- Outer half of a drone arm's folding joint. Datum: the joint's face, on the arm's axis.
- Outward, it holds a tube of 35 mm outside diameter that begins 14 mm from the face.
- A vertical M4 pivot screw with a plain shank stands at the face, 15 mm beside the axis. The other half's fork is 8.05 mm wide; a 0.5 mm friction washer lies on each side within it. The fork's ears reach 4.6 mm past the face, and their backs are flat, 4.6 mm beyond the screw's axis.
- The arm folds level through 130° and stops there.
- A lock nut sleeves the joint with a 42.9 mm bore. Its 39.1 mm lip presses a 3 mm spring inward, 12 mm from the face, with up to 1.1 kN. Locked, the nut ends 24.5 mm from the face; to open, it slides 42 mm outward.
- A cable plug of 10.5 x 21.5 mm must pass through.
- Locked: 49 N m of bending. Unlocked: a 1.1 kg drive hangs 324 mm out.
- 3,000 a year, outdoors.

Unlocked, the whole drive hangs on one small lug: 1.1 × 9.81 × 0.324 = 3.5 N m. Beside the pin hole that gives about 83 MPa, and knocks multiply it, so I choose 7075-T6. The piece is mostly round, so it is turned from bar; then the lug is milled and its hole reamed to 4.05 mm.

The lug is 7 mm thick, which with two washers leaves 0.05 mm in the fork. Notches 9.9 mm deep above and below it let the fork's ears swing in, and their floors stop the fold at 130°.

The head is 42.8 mm across and 12 mm long, a close fit in the nut, and its back takes the spring. Behind it a 39 mm sleeve holds the tube by glue over 61 mm, with two rivets at mid-height. At 75 mm long, it keeps the rivets clear of the opened nut.

The head's bore is a 20 x 28 mm slot, through which the plug goes on edge.

The part in CadQuery (millimetres):

```python
"""Hinge tongue. The arm's axis is z, which points inward to the other half; y is vertical, and the joint's face is z = 0."""

import math
import cadquery as cq

EDGE = 0.5  # lead-in chamfers
RIVET_HOLE = 3.3
FOLD = 130
SLEEVE_D = 39
SLEEVE_BORE = 35.1
TONGUE_L = 75
RIVET_EDGE = 5
HEAD_D, HEAD_L, HEAD_BORE, BORE_FLARE, TUBE_STOP = 42.8, 12, 20, 3.5, 14
PLUG_WAY = 28  # the heads' bores are drawn out to this height, so that a drive's XT90 plug passes on edge
PIN_OFFSET = 15
PIN_RUN = 4.05
LUG_R = 4.6
LUG_BEVEL = 1.5
FLAT_DEPTH = 13
TONGUE_W = 7
NOTCH_X, NOTCH_DEPTH = 8, round(LUG_R * math.tan(math.radians(FOLD / 2)), 2)  # the notches' floors meet at the full fold

TONGUE_RIVET = TONGUE_L - RIVET_EDGE

# The turned outside of a hinge half, from the lugs' tips to the sleeve's mouth, as (diameter, z); the joint's face is z = 0.
hinge_profile = [
    (HEAD_D - 2 * LUG_BEVEL, LUG_R),
    (HEAD_D, LUG_R - LUG_BEVEL),
    (HEAD_D, EDGE - HEAD_L),
    (HEAD_D - 2 * EDGE, -HEAD_L),
    (SLEEVE_D, -HEAD_L),
    (SLEEVE_D, EDGE - TONGUE_L),
    (SLEEVE_D - 2 * EDGE, -TONGUE_L),
]

# The tube's seat, and the leads' way, which flares toward it.
hinge_bore = [
    (SLEEVE_BORE + 2 * 0.3, -TONGUE_L),
    (SLEEVE_BORE, 0.3 - TONGUE_L),
    (SLEEVE_BORE, -TUBE_STOP),
    (HEAD_BORE + 2 * BORE_FLARE, -TUBE_STOP),
    (HEAD_BORE, BORE_FLARE - TUBE_STOP),
    (HEAD_BORE, LUG_R),
]

# A tube socket whose end face carries a lug at +x, with its back flat; beside it the face is notched for the other half's.
tongue = (
    cq.Workplane("XZ")
    .polyline([(d / 2, z) for d, z in hinge_profile + hinge_bore])
    .close()
    .revolve(360, (0, 0), (0, 1))
)

heel = PIN_OFFSET - LUG_R
lug_sides = (
    cq.Workplane("XZ")
    .polyline([
        (-HEAD_D, 0),
        (heel, 0),
        (heel, LUG_R - LUG_BEVEL),
        (heel + LUG_BEVEL, LUG_R),
        (-HEAD_D, LUG_R),
    ])
    .close()
    .moveTo(PIN_OFFSET + LUG_R, -FLAT_DEPTH)
    .rect(HEAD_D, FLAT_DEPTH + LUG_R, centered=False)
    .extrude(HEAD_D, both=True)
)
plug_way = cq.Workplane("XY").slot2D(PLUG_WAY, HEAD_BORE, 90).extrude(TUBE_STOP, both=True)
notch = (
    cq.Workplane("XY", origin=(NOTCH_X, TONGUE_W / 2, -NOTCH_DEPTH))
    .box(HEAD_D, HEAD_D, NOTCH_DEPTH + LUG_R, centered=False)
)
rivet_holes = (
    cq.Workplane("YZ", origin=(0, 0, -TONGUE_RIVET))
    .circle(RIVET_HOLE / 2)
    .extrude(HEAD_D, both=True)
)
pin_hole = (
    cq.Workplane("XZ", origin=(PIN_OFFSET, 0, 0))
    .circle(PIN_RUN / 2)
    .extrude(TONGUE_W / 2, both=True)
)

result = (
    tongue
    .cut(lug_sides)
    .cut(plug_way)
    .cut(notch)
    .cut(notch.mirror("XZ"))
    .cut(rivet_holes)
    .cut(pin_hole)
)
```
